Rain and rinse water must stay out of a spraying drone's electronics bay, where a flat deck closes a plastic body and a canopy closes the deck; the same seal is used under the deck and on top of it, 2,000 a year. Measured from the body's centre, the rim's top face is 3 mm wide with outer corners at (±63, ±168), (±149, ±82) and (±130, 0) mm; it lies 2 mm below the deck, whose edge runs 1 mm inside the rim's. Above the deck a 1 mm wide canopy rib runs 2 to 3 mm inside the deck's edge and stops 2 mm above it, and screw posts begin just under 6 mm inside that edge.

Both joints leave a 2 mm gap, so one ring can serve both if it covers the body's rim on one side and the canopy's rib on the other. I start it flush with the deck's edge and make it 5 mm wide. It then overlaps the rim by 2 mm, has the rib near its middle, and stays clear of the screw posts.

The material is closed-cell foam, which doesn't soak up water and closes under light screws. At 3 mm thick it is squeezed by a third in either gap, which takes up unevenness in the moulded rim.

The outline has straight sides and plain corners, so a steel-rule die cuts it from sheet in one stroke. Cut whole, it has no butt joint that could leak. It needs no holes, because every screw passes inside it.

CAD program (build123d, mm):

```python
"""Rim seal."""

import math
from build123d import *

WAIST_ANGLE = 13
DECK_PLAN = (167, 162.5, 129)
SEAL_T = 3
SEAL_OUT = DECK_PLAN
SEAL_IN = (162, 157.5, 124)
CUT = Mode.SUBTRACT


def plan(sizes, inset=0):
    """Corners of the body's outline: nose and tail, four arm facets, and a waist on each side."""
    nose, facet, waist = sizes[0] - inset, (sizes[1] - inset) * math.sqrt(2), sizes[2] - inset / math.cos(math.radians(WAIST_ANGLE))
    y = (facet - waist) / (1 + math.tan(math.radians(WAIST_ANGLE)))
    half = [(facet - nose, -nose), (facet - y, -y), (waist, 0), (facet - y, y), (facet - nose, nose)]
    return half + [(-x, -y) for x, y in half]


with BuildPart() as seal:
    with BuildSketch():
        Polygon(*plan(SEAL_OUT), align=None)
        Polygon(*plan(SEAL_IN), align=None, mode=CUT)
    extrude(amount=SEAL_T)

result = seal.part
```
